In a circuit breaker's trip mechanism a hardened latch, 8 thick, bears on a roller carried by the trigger, and on release it must push that roller aside with little friction. The roller's axis lies 85 from the latch's pivot, level with the latch's outer flank; the step that catches it is cut 7 deep into that flank and slopes at 24 degrees. It turns on a dry PTFE-lined bush, 10 outside and 8 long, over a fixed pin, in a space 9 wide between trigger and frame. Each roller holds 1.1 kN, with an estimated peak of 5.9 kN in a 100 kA fault, and 600 are required a year.

Line contact sets the material. With a radius of 7 and 7.8 of contact length, 5.9 kN gives a peak pressure of 0.418 x √(5900 x 210,000 / (7.8 x 7)) = 2000 MPa. Soft steel would dent, and the roller would then catch on the latch's step. I turn it from 100Cr6, harden it right through, grind it inside and out, and blacken it.

The diameter is 14, twice the depth of the step. The roller therefore fills the step with its axis level with the flank, and 2 mm of hard steel is left round the bush.

It is 8.4 wide, so the latch's 8 mm edge bears across nearly all of it, and 0.6 of side play remains in the space of 9. The trigger and the frame keep it on its pin, so it needs no flange or clip. The outer edges have 0.3 chamfers. The bore is a plain 10 for the pressed-in bush.

The part in FreeCAD (millimetres):

```python
"""Latch roller. It runs on a PTFE-lined bush, so that the latch cams it aside even when the oil has dried."""

import FreeCAD as App
import Part
from FreeCAD import Vector

LATCH_STEP = 7
LATCH_ROLLER_D = 2 * LATCH_STEP
LATCH_ROLLER_W = 8.4
ROLLER_PIN_D = 8
LATCH_BUSH = (ROLLER_PIN_D, 10, 8)

roller = Part.makeCylinder(LATCH_ROLLER_D / 2, LATCH_ROLLER_W)
roller = roller.makeChamfer(0.3, [e for e in roller.Edges if isinstance(e.Curve, Part.Circle)])
roller = roller.cut(Part.makeCylinder(LATCH_BUSH[1] / 2, LATCH_ROLLER_W + 2, Vector(0, 0, -1)))

result = roller
Part.show(result)
```
